In a robot's wrist, a cable spool outside the joint must turn with the wrist housing inside it. This part links the two. Distances are from the wrist centre: back, out toward the spool, and down.

- Fixing: one M3 thread in the housing's rear face, 30 back, 18.5 out, 14 down.
- A motor, fitted from the front after this part, fills the middle to 14 out; the housing's side wall begins at 21 out.
- The only way out is a fixed 16 mm bore on the pitch axis, from 23.5 to 42 out. A 4 mm cable bundle shares it.
- The spool lies from 43.5 to 49.5 out and is to be slotted to suit.
- The wrist turns ±120° inside the fixed bore.
- Load: only the drag of the cable bundle.
- 1,000 a year.

The path runs forward past the motor, then sideways through the bore, and the load is tiny. A flat strip with one bend can follow it, so I laser-cut it from 1.5 mm steel sheet, fold it once and zinc-plate it.

The foot lies on the housing's rear face under its screw. From the bend a leg 5 mm wide runs forward between 15 and 20 mm out, which leaves 1 mm to the motor and 1 mm to the wall. At the pitch axis the strip turns outward in its own plane, so that corner is simply cut and needs no second bend.

In the bore the strip lies 2.5 to 4 mm below the axis. Its furthest corner is √(5.5² + 4²) = 6.8 mm from the centre, so it clears the 8 mm radius all the way round and leaves the upper part to the cables. It ends flush with the spool's outer face. It goes in from the rear while the motor's place is still empty, and then slides outward through the bore.

The part in OpenSCAD (millimetres):

```openscad
// Cable finger. From the wrist's back it reaches past the motor and through the fixed bore, and turns the cable spool with the wrist.
//
// x runs down, y out toward the spool and z forward. The origin lies 31.5 behind the wrist centre, in the plane of the foot's outer face.

$fn = 96;
eps = 0.01;

SHEET = 1.5;
CLEARANCE_3 = 3.4;
BEND_RADIUS = SHEET;  // sheet is bent on a radius of one thickness
WRIST_REAR = 30;  // from the wrist centre back to the housing's rear face
FINGER_SCREW = [-18.5, -14];
FINGER_X = -3;
FINGER_Y = 17.5;
FINGER_Z = 2.5;
FINGER_WIDE = 5;
SPOOL_Y = 46.5;
SPOOL_THICK = 6;

screw = [-FINGER_SCREW[1], -FINGER_SCREW[0]];
knee = WRIST_REAR + SHEET - FINGER_X;  // height on the leg
tip = SPOOL_Y + SPOOL_THICK / 2;

function arc(centre, r, from, to, steps = 24) =
    [for (i = [0 : steps])
        let (a = from + (to - from) * i / steps)
        centre + r * [cos(a), sin(a)]];

// The foot, bend and leg in one strip, from the screw to the knee.
module strip() {
    outer = BEND_RADIUS + SHEET;
    centre = [FINGER_Z + outer, outer];
    translate([0, FINGER_Y, 0])
        rotate([90, 0, 0])
            linear_extrude(FINGER_WIDE, center = true)
                polygon(concat(
                    [[screw[0], 0]],
                    arc(centre, outer, 270, 180),
                    [[FINGER_Z, knee], [FINGER_Z + SHEET, knee]],
                    arc(centre, BEND_RADIUS, 180, 270),
                    [[screw[0], SHEET]]
                ));
}

// The rounded knee and the arm that reaches out to the spool.
module arm() {
    translate([FINGER_Z, 0, 0])
        rotate([90, 0, 90])
            linear_extrude(SHEET) {
                translate([FINGER_Y, knee])
                    circle(d = FINGER_WIDE);
                translate([FINGER_Y, knee - FINGER_WIDE / 2])
                    square([tip - FINGER_Y, FINGER_WIDE]);
            }
}

module cable_finger() {
    difference() {
        union() {
            strip();
            arm();
            translate(screw)
                cylinder(r = 3.8, h = SHEET);
        }
        translate([screw[0], screw[1], -eps])
            cylinder(d = CLEARANCE_3, h = SHEET + 2 * eps);
    }
}

cable_finger();
```
